The dirty-water tank of a suction machine needs a threaded mouth for its screw lid. Heights are from the ring's mounting face, which stands 2 mm above the tank.

- Tank: flat to 115 mm radius, with a 166 mm hole and six M5 threads at 95 mm radius, equally spaced. The wall is 6 mm thick, and the hole's axis leans 5° from the ring's. Moulding shrinkage moves the threads up to 1 mm radially.
- A 3 mm foam gasket below, 168 to 208 mm in diameter with a 12 mm hole at each screw, must be squeezed to 2 mm, no further.
- Lid: 160 × 3 mm male thread, 5 to 20 mm below a flange of 88 mm radius. The flange stops at +6.3 mm.
- A 4 mm foam seal, 161 to 169.5 mm in diameter, must end 2.8 mm thick under that flange.
- Suction presses the lid down with 770 N.
- At least 140 mm clear inside; wet, with detergent.
- 2,000 a year.

Both seals need a definite stop, so the ring provides them. Six feet, 2 mm high, stand on the tank and limit the gasket. A raised land at 85 to 88 mm radius stops the lid at 6.3 mm; it carries 770 N at about 0.5 MPa. The lid's seal lies just inside it, on the 3.5 mm flange.

The screw holes are radial slots of 8 × 5.5 mm, giving M5 screws 1.5 mm each way for the tank's shrinkage. The neck goes 18 mm into the hole. It has 0.4 mm of clearance at the tank's face and, because the hole leans, 0.3 mm at the wall's underside.

I choose ABS, which moulds accurately and stays stiff. The blank is injection moulded and the 14 mm long thread is turned afterwards, because an unscrewing core this large is hard to justify for 2,000 a year.

The part in FreeCAD (millimetres):

```python
"""Lid ring."""

import math

import FreeCAD as App
import Part
from FreeCAD import Vector

LID_D = 160
RING_R = 105
RING_T = 3.5
RING_SEAT = 6.3
RING_SCREWS = 95
RING_THREAD = 14
RING_DEEP = 20
RING_SLOT, RING_FOOT = (8, 5.5), (11.5, 9)  # radial slots take up the tank's shrinkage
FOAM_SET = 2
RING_SEATS = 6

ORIGIN = Vector(0, 0, 0)
Z = Vector(0, 0, 1)


def face(points):
    """A flat face from its corners."""
    return Part.Face(Part.makePolygon(points + points[:1]))


def turned(*profile):
    """A solid of revolution about Z from points (radius, z)."""
    return face([Vector(r, 0, z) for r, z in profile]).revolve(ORIGIN, Z, 360)


def slot(length, width, height, flare=0):
    """A slot along X standing on z = 0, its walls leaning out by flare degrees."""
    a = (length - width) / 2
    r = width / 2
    top = r + height * math.tan(math.radians(flare))
    middle = face([Vector(-a, -r, 0), Vector(-a, r, 0), Vector(-a, top, height), Vector(-a, -top, height)])
    middle = middle.extrude(Vector(2 * a, 0, 0))
    end = face([Vector(a, 0, 0), Vector(a, -r, 0), Vector(a, -top, height), Vector(a, 0, height)])
    end = end.revolve(Vector(a, 0, 0), Z, 180)
    return middle.multiFuse([end, end.rotated(ORIGIN, Z, 180)]).removeSplitter()


def around(shape):
    """Copies of the shape at every screw."""
    first = shape.translated(Vector(RING_SCREWS, 0, 0))
    return [first.rotated(ORIGIN, Z, i * 360 / RING_SEATS) for i in range(RING_SEATS)]


bore = LID_D / 2

ring = turned((bore, 0), (bore, -RING_THREAD), (80.4, -RING_THREAD), (80.5, -RING_DEEP), (82.3, -RING_DEEP), (82.6, 0), (RING_R, 0), (RING_R - 0.3, 5.5), (102.2, 5.5),
              (102, RING_T), (88, RING_T), (87.8, RING_SEAT), (85.1, RING_SEAT), (85, RING_T), (80.5, RING_T), (80.4, 0))

# the feet stop the gasket's squeeze
feet = around(slot(*RING_FOOT, FOAM_SET).translated(Vector(0, 0, -FOAM_SET)))

upper = slot(*RING_SLOT, RING_T, flare=1)
slots = around(upper.fuse(upper.mirror(ORIGIN, Z)))

result = ring.multiFuse(feet).cut(slots).removeSplitter()
Part.show(result)
```
